This cheek is one of the two sides of a sprung bogie that carries two wheel axles under a rubber track. From its pivot, a pressed-in tube of 24 mm, the axles lie 120 mm along and 102 mm down, and 23 mm along and 77 mm down. Each turns in a 28 × 8 mm ball bearing that goes in from the inner face. A spring seat is held by an M6 screw at 115 mm along, 52 mm down. Between inner face and wheels there are 12 mm. The bogie swings 5° up and 3° down onto 16 mm square posts, which meet straight edges 17 mm from the pivot's axis: one 42 mm along toward the spring seat, the other 20 mm along toward the nearer axle. A stop blow reaches 5.9 kN. Mud and water; 40 a year.

The positions of pivot, axles and spring seat draw the shape. I put a circle round each and join them with straight tangents. Two of those tangents are the flats that land on the posts.

Radii of 19 mm at the bearings and 17 mm at the pivot leave 5 mm of metal round each bore. The plate is 10 mm thick, which leaves 2 mm to the wheels. An 8 mm bearing seat then ends on a 2 mm lip with a 24 mm opening, so the outer ring can't push through. On a 16 mm post the blow gives 5,900 / 160 = 37 MPa.

At this volume the cheek is milled from 6061-T6 plate. Outline, pivot bore and both bearing seats are cut from the inner face in one set-up, so the axles stay parallel to the pivot. The spring seat's screw head is 6 mm high and sinks 5 mm into the outer face, so it clears the turning wheel by 1 mm.

The model, in CadQuery:

```python
"""Bogie cheek right. The pivot's axis is at x = y = 0, x runs along and y up; z counts from the track's middle, so the inner face lies at z = 34."""

import math
import cadquery as cq

CLEAR = {2: 2.4, 2.5: 2.9, 3: 3.4, 4: 4.5, 5: 5.5, 6: 6.6, 8: 9, 10: 11}
CAP_HEAD = {2: 3.8, 2.5: 4.5, 3: 5.5, 4: 7, 5: 8.5, 6: 10, 8: 13, 10: 16}  # ISO 4762
BEARINGS = {"686": (6, 13, 5), "688": (8, 16, 5), "6001": (12, 28, 8), "6002": (15, 32, 9), "6005": (25, 47, 12), "6803": (17, 26, 5), "6805": (25, 37, 7)}  # all 2RS C3: two rubber seals, greased for life, with the wider play that pressed rings need
LEAD_IN = 0.5
FITS = {size: (bore + (0.008 if bore < 10 else 0.01), d - 0.01, width) for size, (bore, d, width) in BEARINGS.items()}  # journal m5, seat N7, and width
WHEEL_Z = 80
WHEEL_PITCH = 140
WHEEL_REAR = -330
WHEELS = 7
LOW_WHEEL = (-427, 105, 33)
CHEEK_IN = 34
CHEEK_OUT = 44
SWING_R = 19
BOGIE_PIVOT, BOGIE_SEAT = (-450, 182), (-335, 130)
PIVOT_SEAT = 24


def polar(r, angle, centre=(0, 0)):
    return centre[0] + r * math.cos(math.radians(angle)), centre[1] + r * math.sin(math.radians(angle))


def tangent_angle(a, b):
    """Direction of the outward normal of the line that touches circles a and b, going anticlockwise."""
    return math.degrees(math.atan2(b[1] - a[1], b[0] - a[0]) - math.acos((a[2] - b[2]) / math.dist(a[:2], b[:2])))


ROAD_WHEELS = [(WHEEL_REAR + k * WHEEL_PITCH, WHEEL_Z) for k in range(WHEELS)]
BOGIE_R = 17


def wrap(circles, plane):
    """The outline of a band round circles (x, y, r), given anticlockwise."""
    angles = [tangent_angle(a, b) for a, b in zip(circles, circles[1:] + circles[:1])]
    outline = plane.moveTo(*polar(circles[-1][2], angles[-1], circles[-1]))
    for k, here in enumerate(circles):
        start, sweep = angles[k - 1], (angles[k] - angles[k - 1]) % 360
        outline = outline.lineTo(*polar(here[2], start, here)).threePointArc(
            polar(here[2], start + sweep / 2, here), polar(here[2], angles[k], here)
        )
    return outline.close()


CENTRE = [(0, 0)]

hand = 1

wheel, low, seat = ((y - BOGIE_PIVOT[0], hand * (z - BOGIE_PIVOT[1])) for y, z, *_ in (ROAD_WHEELS[0], LOW_WHEEL, BOGIE_SEAT))
axles = [wheel, low]
inner = cq.Workplane("XY", origin=(0, 0, CHEEK_IN))
outer = cq.Workplane("XY", origin=(0, 0, CHEEK_OUT))
_, bearing_d, bearing_width = FITS["6001"]

cheek = wrap([(0, 0, BOGIE_R), (*low, SWING_R), (*wheel, SWING_R), (*seat, BOGIE_R)][::hand], inner).extrude(CHEEK_OUT - CHEEK_IN)

# The pivot tube's seat at the origin and the bearing seats, from the inner face
cheek = cheek.copyWorkplane(outer).pushPoints(CENTRE).hole(PIVOT_SEAT)
cheek = cheek.copyWorkplane(inner).pushPoints(axles).circle(bearing_d / 2).cutBlind(bearing_width)
cheek = cheek.faces("<Z").edges("%CIRCLE").filter(lambda e: e.IsClosed()).chamfer(LEAD_IN)
cheek = cheek.copyWorkplane(outer).pushPoints(axles).hole(24)

# the spring seat's screw from the outer
cheek = (
    cheek.copyWorkplane(outer)
    .pushPoints([seat])
    .cboreHole(CLEAR[6], math.ceil(2 * CAP_HEAD[6] + 0.5) / 2, 5)
)

result = cheek
```
